An outer wing panel of a drone plugs on to the centre section, and this rib closes its inner end. The section is NACA 4414 with a chord of about 369 mm, under 1 mm skins. Measured behind the leading edge and above the chord line, it must take a 28 mm spar tube at 100/13 mm, an 18 mm sleeve for the joint's pin at 165/17, a connector of 22 by 9 mm at 208/14 and a 10 mm dowel at 250/12. The spar carries the bending; the rib passes 12 N m of twist to the centre section at 4 g. With a left and a right panel on each aircraft, 120 are needed a year.

The twist is taken as a couple between spar and dowel, 150 mm apart: 12/0.15 = 80 N. On a 10 mm dowel in 6 mm plywood that is 1.3 MPa, so wood is enough and no metal rib is needed.

What matters more is that all four fittings line up with the centre section. A laser cuts their openings in one pass with the outline, each 0.3 mm larger than its fitting, so that they can be bonded in true position.

The outline lies 1.1 mm inside the wing's surface, for the skin and its glue. It follows the section at the rib's outboard face, the smaller one, so the tapering skins close over it without a high edge. It ends at 92% of the chord, before the skins run together. Ahead of the spar a slot 50 by 22 mm takes out mass, with about 11 mm of wood left beside the spar's hole.

The model, in CadQuery:

```python
"""Panel root rib."""

import math
import cadquery as cq

BOND = 0.1  # glue line
WING_FOIL = (0.14, 0.04)  # thickness and camber: NACA 4414
SKIN = 1.0
TRAILING_EDGE = 2.2
WING_LE, INCIDENCE = (0, 10, 461), 3.5
ROOT_CHORD, TIP_CHORD, HALF_SPAN, BREAK = 370, 236, 2000, 807
PANEL_SPAN, SWEEP, DROOP = HALF_SPAN - BREAK, 94, 1.2  # set-back of the tip's leading edge; degrees down
ROOT_RIB_T = 6
SPAR_AT = 0.27
PANEL_SPAR = (28, 1.5)
KINK = 20
REAR_TUBE_Y = 250
JOINER_AT = (176, 468)
JOINER_SLEEVE = (18, 29)


def point(place, *xyz):
    return cq.Vector(*(place * cq.Location(cq.Vector(*xyz))).toTuple()[0])


def steps(first, last, count):
    return [first + (last - first) * k / count for k in range(count + 1)]


def foil_z(foil, chord, y, side):
    """Height of the upper (1) or lower (-1) surface, or of the camber line (0), at y behind the leading edge."""
    s, (thick, camber) = y / chord, foil
    half = 5 * thick * (0.2969 * math.sqrt(s) - 0.126 * s - 0.3516 * s**2 + 0.2843 * s**3 - 0.1036 * s**4)  # NACA four-digit series
    bow = camber / 0.16 * (0.8 * s - s * s) if s < 0.4 else camber / 0.36 * (0.2 + 0.8 * s - s * s)
    return chord * (bow + side * half) + side * s * min(TRAILING_EDGE / 2, chord / 150)


def foil_edge(foil, chord, side, inset, last):
    """One surface in XY, from the leading edge to last, an inset inside the skin."""
    points = [cq.Vector(inset, 0, 0)]
    for q in steps(0, 1, 24)[1:]:
        y = q * q * last
        along = cq.Vector(2e-3, foil_z(foil, chord, y + 1e-3, side) - foil_z(foil, chord, y - 1e-3, side), 0).normalized()
        points.append(cq.Vector(y, foil_z(foil, chord, y, side), 0) + cq.Vector(along.y, -along.x, 0) * (side * inset))
    return cq.Edge.makeSpline(points, parameters=[float(k) for k in range(25)])


def foil_wire(foil, chord, inset, last):
    lower, upper = (foil_edge(foil, chord, side, inset, last) for side in (-1, 1))
    return cq.Wire.assembleEdges([lower, cq.Edge.makeLine(lower.endPoint(), upper.endPoint()), upper])


def panel_chord(x):
    """Leading edge and chord of the outer panel at x from its root."""
    return SWEEP * x / PANEL_SPAN, ROOT_CHORD + (TIP_CHORD - ROOT_CHORD) * x / PANEL_SPAN


WING = cq.Location(cq.Vector(*WING_LE), cq.Vector(1, 0, 0), -INCIDENCE)
PANEL = WING * cq.Location(cq.Vector(BREAK, 0, 0), cq.Vector(0, 1, 0), DROOP)

SPAR_KINK = point(WING, BREAK + KINK, SPAR_AT * ROOT_CHORD, foil_z(WING_FOIL, ROOT_CHORD, SPAR_AT * ROOT_CHORD, 0))
REAR_ROOT = point(WING, 0, REAR_TUBE_Y, foil_z(WING_FOIL, ROOT_CHORD, REAR_TUBE_Y, 0))
PLUG, PLUG_Y = (22, 9, 12), 208  # six-pole wing plug


def rib(foil, chord, thickness, last, holes=(), slots=(), windows=()):
    """X runs aft from the leading edge. holes: (x, z, diameter); slots: (from, to, height) on the camber line; windows: (place, width, height)."""
    sketch = (
        cq.Sketch()
        .face(foil_wire(foil, chord, SKIN + BOND, min(last + 5, 0.95 * chord)))
        .push([(last + 100, 0)])
        .rect(200, 200, mode="s")
    )
    for x, z, diameter in holes:
        sketch = sketch.push([(x, z)]).circle(diameter / 2, mode="s")
    for first, end, height in slots:
        middle = (first + end) / 2
        sketch = sketch.push([(middle, foil_z(foil, chord, middle, 0))]).slot(end - first - height, height, mode="s")
    for place, width, height in windows:
        sketch = sketch.push([place]).rect(width, height, mode="s")
    return cq.Workplane("XY", origin=(0, 0, -thickness / 2)).placeSketch(sketch.reset()).extrude(thickness)


def in_rib(start, place, x, lead):
    """Where a spanwise line through start passes the rib at x: (aft of lead, up)."""
    inverse = place.inverse
    p = point(inverse, *start.toTuple())
    d = point(inverse, 1, 0, 0) - point(inverse, 0, 0, 0)
    p += d * ((x - p.x) / d.x)
    return p.y - lead, p.z


JOINER = cq.Vector(BREAK, *JOINER_AT)
PLUG_AT = point(WING, BREAK, PLUG_Y, foil_z(WING_FOIL, ROOT_CHORD, PLUG_Y, 0))


def panel_rib_section(x, thickness):
    """A rib takes the section at its outer face, which is the smaller."""
    return panel_chord(x + thickness / 2)


x = ROOT_RIB_T / 2
lead, chord = panel_rib_section(x, ROOT_RIB_T)
at = lambda start: in_rib(start, PANEL, x, lead)
holes = [(*at(SPAR_KINK), PANEL_SPAR[0] + 0.3), (*at(JOINER), JOINER_SLEEVE[0] + 0.3), (*at(REAR_ROOT), 10.3)]

result = rib(WING_FOIL, chord, ROOT_RIB_T, 0.92 * chord, holes, [(24, 74, 22)], [(at(PLUG_AT), PLUG[0] + 0.3, PLUG[1] + 0.3)])
```
